On top of a cooker's hollow control column sits the emergency stop. This part closes the column there and carries the button.

- Datum: the column's inner face, x = 0, and its centre line front to back.
- The column's top edges are 226 mm deep and 78.8 mm wide. Its outer side is open, with a 24 mm lip along each sloping edge, leaning 7.2°.
- A service cover closes the outer side. It needs three M4 threads, 14 mm below the top, on the centre line and 80 mm to each side.
- The button needs a 22 mm panel hole at x = 40, 30 mm behind the centre line. Its ring nut is 27 mm across flats.
- A palm strikes the button with 100 N.
- Fat, steam and spray from above.
- 1,200 a year.

Two jobs meet here: a roof that sheds water, and an upper edge for the service cover to screw to. One fold does both. The laser-cut blank lies on the column's top edges, then turns down 24 mm on the open side, where three clinch nuts take the cover's screws.

The turned-down lip is mitred at both ends, by about 19 mm, so that it meets the column's own lips in a clean seam for welding. The material is stainless steel 304, like the column it is welded to.

The button's push decides the thickness. An 80 mm strip spanning 78.8 mm, less the 22.3 mm hole, sees 100 × 78.8 / 4 / (57.7 × 1.2² / 6) = 142 MPa at 1.2 mm. That stays below the sheet's yield, so no stiffener is needed.

The model, in build123d:

```python
"""Control cap."""

from functools import cache
from math import atan2, degrees, radians, tan
from build123d import *

SKIN = 1.2
CLINCH = {3: (4.2, 6.3, 1.5), 4: (5.4, 7.9, 2), 6: (8.7, 11, 4)}  # self-clinching nuts: hole, body, height
RAIL_W = 80
COLUMN_H, COLUMN_FOOT, COLUMN_TOP = 530, 180, 113  # height, and half the depth below and above
LEAN = degrees(atan2(COLUMN_FOOT - COLUMN_TOP, COLUMN_H))
SHELL_W, LIP = RAIL_W - SKIN, 24
COVER_INSET = 14
CAP_SCREWS = [(y, COLUMN_H - COVER_INSET) for y in (-80, 0, 80)]
STOP_Y = 30
STOP = Pos(RAIL_W / 2, -STOP_Y, 0)  # in the control cap
shifted = lambda points, by: [(x + by[0], y + by[1]) for x, y in points]


def edge(middle, out, up, length):
    """An edge of a sheet's outer face: the sheet runs on along out, and its metal lies along up."""
    return Plane(middle, x_dir=Vector(out).cross(Vector(up)), z_dir=up), length


def flange(start, t, angle, reach, ears=(0, 0), slants=(0, 0), radius=None):
    """Adds a bend toward the metal's side and the flat after it. Ears widen the flat, slants narrow its tip. Gives the tip's edge."""
    plane, length = start
    radius = radius or t
    hinge = Axis(plane.from_local_coords((0, 0, t + radius if angle > 0 else -radius)), plane.x_dir * (1 if angle > 0 else -1))
    with BuildSketch(Plane(plane.origin + plane.z_dir * t / 2, x_dir=plane.x_dir, z_dir=plane.y_dir)) as section:
        Rectangle(length, t)
    revolve(section.sketch, hinge, abs(angle))
    flat = Plane(Face.make_rect(1, 1, plane).rotate(hinge, abs(angle)).center(), x_dir=plane.x_dir, z_dir=plane.z_dir.rotate(Axis((0, 0, 0), plane.x_dir), angle))
    left, right = -length / 2 - ears[0], length / 2 + ears[1]
    with BuildSketch(flat) as leg:
        Polygon((left, 0), (right, 0), (right - slants[1], reach), (left + slants[0], reach), align=None)
    extrude(leg.sketch, t, dir=flat.z_dir)
    tip = flat.from_local_coords(((slants[0] - slants[1]) / 2, reach, 0))
    return Plane(tip, x_dir=flat.x_dir, z_dir=flat.z_dir), length - sum(slants)


def pierce(plane, points, d, depth=6):
    """Round holes that reach depth to both sides of the plane."""
    with BuildSketch(plane) as holes:
        with Locations(*points):
            Circle(d / 2)
    extrude(holes.sketch, depth, both=True, mode=Mode.SUBTRACT)


MITRE = (LIP - 2 * SKIN) / tan(radians(45 + LEAN / 2))


@cache
def make_column_cap():
    t, length = SKIN, 2 * COLUMN_TOP
    with BuildPart() as cap:
        with BuildSketch():
            Rectangle(SHELL_W - 2 * t, length, align=(Align.MIN, Align.CENTER))
        extrude(amount=-t)
        flange(edge((SHELL_W - 2 * t, 0, 0), (1, 0, 0), (0, 0, -1), length - 5 * t), t, 90, LIP - 2 * t, slants=(MITRE, MITRE))
        pierce(Plane.YZ.offset(SHELL_W), shifted(CAP_SCREWS, (0, -COLUMN_H)), CLINCH[4][0])
    return cap.part


with BuildPart() as cap:
    add(make_column_cap())
    pierce(Plane(STOP), [(0, 0)], 22.3)  # IEC 60947-5-1 panel hole for the stop button

result = cap.part
```
